Each of the 12 slots in a motor's stator needs insulation between its copper winding and the steel.

The slot runs straight through a 42 mm stack. In section it is 7.1 mm wide just under the tooth tips and widens to 12.7 mm at the floor, 10.4 mm further out. Floor corners have a radius of 0.5 mm. The tooth tips close it to a mouth of 2.6 mm, through which a needle lays 0.8 mm wire. At each end of the stack lies a 2.5 mm plastic plate with the same slots, but without tooth tips.

The insulation class is 300 V, with 2.5 mm of creepage from winding to steel. The winding runs at about 130 °C and is varnished afterwards. Every bit of thickness costs copper. 120,000 a year.

Thin insulation with little loss of copper means film, not a moulding. I take 0.25 mm PET of a class F grade, cut from the roll and folded hot over a form, so that it keeps its shape while the needle works.

The liner follows both sides and the floor. Two 2.3 mm lips fold in under the tooth tips and end at the edges of the mouth, so the wire never meets steel there and the needle's way stays open. The folds have an outer radius of 0.6 mm, larger than the slot's 0.5 mm corners, so the film doesn't ride on them.

It is 47 mm long and stands 2.5 mm out at each end, level with the end plates' outer faces. There the end turns leave it no room to slide, and the shortest path is the 2.5 mm down the plate's wall, as asked.

A 46.5 mm film is enough only while it lies central, and nothing holds it there. It can slide 0.25 mm before it meets the end turns, and the path at the other end is then 2.0 + 0.25 = 2.25 mm, 0.25 mm short. So the film is cut no longer than 47 mm and at most 0.25 mm shorter: slid to one end, the shortest still stands 2.25 mm out at the other, and the path over its edge is 2.25 + 0.25 = 2.5 mm.

The part in build123d (millimetres):

```python
"""Slot liner."""

import math
from build123d import *

SLOTS = 12
LAMINATIONS = 84
LAMINATION_T = 0.5
STACK_L = LAMINATIONS * LAMINATION_T
TOOTH_W = 5.2
SLOT_MOUTH = 2.6
SHOE_TIP = 22.7
SHOE_ROOT = 23.3
SLOT_FLOOR = 33.7
HALF_PITCH = 180 / SLOTS
LINER_T, LINER_R, LINER_LIP, LINER_OUT = 0.25, 0.6, 2.3, 2.5  # 2.5 of creepage from winding to core, for 300 V to IEC 60664-1; level with the end plates, the film can't slide
LINER_L = STACK_L + 2 * LINER_OUT


def polar(radius, angle):
    return radius * math.cos(math.radians(angle)), radius * math.sin(math.radians(angle))


def tan(angle):
    return math.tan(math.radians(angle))


def slot_side(x, between=TOOTH_W):
    """Half the width, at x from the motor's axis, of a slot that lies along x between teeth with parallel sides."""
    return x * tan(HALF_PITCH) - between / 2 / math.cos(math.radians(HALF_PITCH))


def both_sides(half):
    return [(x, -y, r) for x, y, r in half] + half[::-1]


SHOE_ANGLE = math.degrees(math.atan2(slot_side(SHOE_ROOT) - SLOT_MOUTH / 2, SHOE_ROOT - SHOE_TIP))
LIP_END = (SHOE_ROOT - polar(LINER_LIP, SHOE_ANGLE)[0], slot_side(SHOE_ROOT) - polar(LINER_LIP, SHOE_ANGLE)[1])
LINER = both_sides([(*LIP_END, 0), (SHOE_ROOT, slot_side(SHOE_ROOT), LINER_R), (SLOT_FLOOR, slot_side(SLOT_FLOOR), LINER_R)])

with BuildPart() as liner:
    with BuildSketch():
        with BuildLine():
            FilletPolyline(*[c[:2] for c in LINER], radius=LINER_R)
            offset(amount=LINER_T, side=Side.LEFT)
        make_face()
    extrude(amount=LINER_L)

result = liner.part
```
